Design the rear connection plate of a tracked tank robot. It holds six hydraulic couplings with G1/4 studs (13.2 mm), an M10 eye for the recovery rope and an M6 earth stud. The rope pulls straight back with 2,450 N. The umbilical's couplings are 28 mm in diameter and are plugged in by hand; the eye is 45 mm outside, of 10 mm wire.

Heights are from the ground, widths from the middle plane. The plate stands on a floor plate, 68 mm wide, whose top is at 38 mm and which runs on rearward under the couplings. Two side walls, 5 mm thick with inner faces at ±29 mm, reach it only as straps whose lower edge is at 135 mm; there they run past to its rear face and end 145 mm high. It has to join all of these. The tracks' lanes begin at ±40 mm. The hose cup above dips to 150 mm. It works in sludge; 30 a year.

The rope's pull governs the thickness. I put the eye low, at 72 mm, so it pulls 34 mm above the floor weld. The wall straps hold the plate again 68 mm above the eye, so it bends with 2,450 × 34 × 68 / 102 = 56 N m. On the 67 mm beside the eye's hole, 8 mm thick, that is about 80 MPa, which stainless 316 stands.

The plate is 78 mm wide, just inside the track lanes, and ends at 145 mm, 5 mm under the dipping cup. Its upper corners are notched for the wall straps.

Couplings stand in two columns 48 mm apart, at 57, 86 and 115 mm. The 29 mm step leaves 1 mm between two 28 mm couplings, and the columns leave 20 mm for the upright eye's 10 mm wire. The earth stud sits between the top pair. Laser cutting makes the outline, the six 13.5 mm holes and the eye's; the 6.6 mm hole for the earth stud is drilled.

The model, in CadQuery:

```python
"""Bulkhead."""

import cadquery as cq

LEFT, RIGHT = SIDES = (-1, 1)
CUT_PLAY = 0.4  # a tab or pilot in a laser-cut opening
EDGE = 1  # the plate's corners are rounded to three times this
CLEAR = {6: 6.6, 8: 9, 10: 11}
COVER_SCREW = 10
FRAME_Y = 29
FLOOR_Z = 38
BULKHEAD_T = 8
BULKHEAD_W = 78
BULKHEAD_TOP = 145
STRAP_Z = 135
ANCHOR_Z = 72  # the eye stands upright between the two columns of couplings
EARTH_Z, EARTH_SCREW = 115, 6
COUPLING_Y, COUPLING_Z, COUPLING_STEP, COUPLING_HOLE = 24, 57, 29, 13.5
COUPLINGS = [(side * COUPLING_Y, COUPLING_Z + row * COUPLING_STEP) for side, row in ((RIGHT, 0), (RIGHT, 1), (LEFT, 0), (LEFT, 1), (LEFT, 2), (RIGHT, 2))]


def make_bulkhead():
    """Stands on the floor, with the walls' straps in its upper corners, and carries the couplings, the anchor eye and the earth stud.

    Drawn lying flat: x is the width from the middle plane, y the height from the ground, and z runs rearward from the front face.
    """
    plate = (
        cq.Workplane("XY")
        .moveTo(0, (FLOOR_Z + BULKHEAD_TOP) / 2)
        .rect(BULKHEAD_W, BULKHEAD_TOP - FLOOR_Z)
        .extrude(BULKHEAD_T)
        .edges("|Z and <Y")
        .fillet(3 * EDGE)
        .pushPoints([(s * BULKHEAD_W / 2, BULKHEAD_TOP) for s in SIDES])
        .rect(BULKHEAD_W - 2 * FRAME_Y + CUT_PLAY, 2 * (BULKHEAD_TOP - STRAP_Z) + CUT_PLAY)
        .cutBlind(BULKHEAD_T)
        .faces(">Z")
        .workplane(origin=(0, 0, 0))
        .pushPoints(COUPLINGS)
        .hole(COUPLING_HOLE)
    )
    for screw, z in ((COVER_SCREW, ANCHOR_Z), (EARTH_SCREW, EARTH_Z)):
        plate = plate.pushPoints([(0, z)]).hole(CLEAR[screw])
    return plate


result = make_bulkhead()
```
